Please design the piece that ties the last bellows of a finger chain to the fingertip of a soft air-driven glove.

Take the bellows' axis as datum, with y = 0 at 0.2 mm past its folds and positive toward the fingertip. A 7.4 mm neck runs forward from there, with 1.4 mm of plain length before an 8.4 mm bead. A plug in that neck continues as a 7.15 mm round nose from y = 8 to 14.5, and should be held as well. Both come in from the side, already joined.

The cloth over the nail passes 9.7 mm under the datum and rises toward the tip at 25° to the axis. The last fold is 16.5 mm across and must move freely. Fix it from above, behind y = 0.

Air pushes the piece forward with up to 23 N; vacuum pulls it back with up to 16 N. Quantity: 100,000 a year.

The bellows meets the nail at 25°, so the sole slopes by that angle while the frame's seats stay in line with the axis. Both seats are 7.2 mm with 6.8 mm mouths, one in the rear wall and one in the far wall. They hold neck and nose at two points, and one side pin in the mould forms both. The clip is injection moulded in PA6 with 1.3 mm walls.

All stitches sit on a tongue that reaches 9 mm back over the nail, in two rows of four 1.4 mm holes. The vacuum's 16 N acts about 9 mm above the tongue's root. At 1.1 mm thick, like the sole's edges beside the frame, the root would see about 48 MPa, too near the yield of damp nylon. The tongue is therefore 2 mm thick. A flat at 8.4 mm below the axis clears the last fold's 8.25 mm radius; even there the stress is about 27 MPa.

The model, in CadQuery:

```python
"""Tip clip."""

import math
import cadquery as cq

DRAFT = 0.6
CLIP_TOP, CLIP_SOLE, CLIP_WALL = 8, 9.5, 1.3  # top counts from the bellows' axis; CLIP_SOLE only sets the heights of the flat and of the eyes' start, the sole itself is at TIP_SOLE
BASE_LENGTH, BASE_WIDTH = 19, 15.5
LINK_WIDTH = 13.5
FOOT_THICK = 1.1
FOOT_SIDE = 1
EYE_D, EYE_PITCH, EYE_COUNT, TONGUE_ROWS = 1.4, 3.4, 4, (3, 6.5)  # holes for the stitches
NECK_SEAT = 7.2  # for the neck as its plug has widened it, and for the plug's nose
SLOT_CATCH = 0.2
SLOT_THROAT = 2
SLOT_LEAD = 1.5
TIP_SOLE, TIP_SLANT, TIP_ROOF, TIP_LENGTH, TIP_TONGUE, TIP_R = 10, 25, 13, 16, 9, 3.5
TIP_TONGUE_THICK = 2  # under vacuum the whole clip hangs on its tongue


def mouth_outline(half, reach, wide):
    """A throat that opens into a lead-in toward +x."""
    return [(0, -half), (SLOT_THROAT, -half), (reach, -wide), (reach, wide), (SLOT_THROAT, half), (0, half)]


def neck_slots():
    """A seat in each end wall, for the bellows' neck and for the plug's nose, with a narrower mouth and a lead-in toward +x."""
    mouth = NECK_SEAT / 2 - SLOT_CATCH
    lead_in = (
        cq.Workplane("XZ")
        .polyline(mouth_outline(mouth, BASE_WIDTH, mouth + SLOT_LEAD))
        .close()
        .extrude(BASE_LENGTH, both=True)
    )
    return cq.Workplane("XZ").circle(NECK_SEAT / 2).extrude(BASE_LENGTH, both=True).union(lead_in)


def tip_frame():
    """A frame that holds the tip plug at a slant, and a tongue that lies on the nail."""
    cos, sin = math.cos(math.radians(TIP_SLANT)), math.sin(math.radians(TIP_SLANT))
    toe_y, toe_z = TIP_LENGTH * cos, TIP_LENGTH * sin - TIP_SOLE
    end_y, end_z = -TIP_TONGUE * cos, -TIP_TONGUE * sin - TIP_SOLE
    sole = cq.Plane(origin=(0, end_y, end_z), xDir=(0, cos, sin), normal=(1, 0, 0))

    side = cq.Wire.makePolygon(
        [
            cq.Vector(0, 0.3 - TIP_SOLE, 0),
            cq.Vector(toe_y, toe_z + 0.3, 0),
            cq.Vector(TIP_ROOF, CLIP_TOP, 0),
            cq.Vector(0, CLIP_TOP, 0),
        ],
        close=True,
    )
    side = side.fillet2D(TIP_R, [v for v in side.Vertices() if v.X > 1])
    half = cq.Workplane("YZ").placeSketch(cq.Sketch().face(side)).extrude(LINK_WIDTH / 2, taper=DRAFT)

    # a flat that clears the last fold
    flat = FOOT_THICK - CLIP_SOLE - end_z
    tongue = (
        cq.Workplane(sole)
        .polyline([
            (0, 0),
            (flat / sin, 0),
            ((flat - TIP_TONGUE_THICK * cos) / sin, TIP_TONGUE_THICK),
            (0, TIP_TONGUE_THICK),
        ])
        .close()
        .extrude(LINK_WIDTH / 2 + FOOT_SIDE, taper=DRAFT)
    )
    foot = (
        cq.Workplane(sole)
        .rect(TIP_TONGUE + TIP_LENGTH - 4, FOOT_THICK, centered=False)
        .extrude(LINK_WIDTH / 2 + FOOT_SIDE, taper=DRAFT)
    )

    # the cavity widens from the middle to both sides
    reach = LINK_WIDTH / 2 + 0.1
    mouth = side.offset2D(reach * math.tan(math.radians(DRAFT)) - CLIP_WALL)[0]
    cavity = (
        cq.Workplane("YZ", origin=(-reach, 0, 0))
        .placeSketch(cq.Sketch().face(mouth))
        .extrude(reach, taper=DRAFT)
        .mirror("YZ", union=True)
    )
    return half.union(tongue.union(foot)).mirror("YZ", union=True).cut(cavity)


def stitch_eyes(rows):
    """Rows of holes through a foot, clear of the frame, so that a needle reaches them from above."""
    return (
        cq.Workplane("XY", origin=(0, 0, FOOT_THICK + 0.5 - CLIP_SOLE))
        .pushPoints([((i - (EYE_COUNT - 1) / 2) * EYE_PITCH, y) for y in rows for i in range(EYE_COUNT)])
        .circle(EYE_D / 2)
        .extrude(-4 * CLIP_SOLE)
    )


def tongue_eyes():
    return stitch_eyes([-y for y in TONGUE_ROWS])


frame = tip_frame()
eyes = tongue_eyes()

result = frame.cut(neck_slots()).cut(eyes)
```
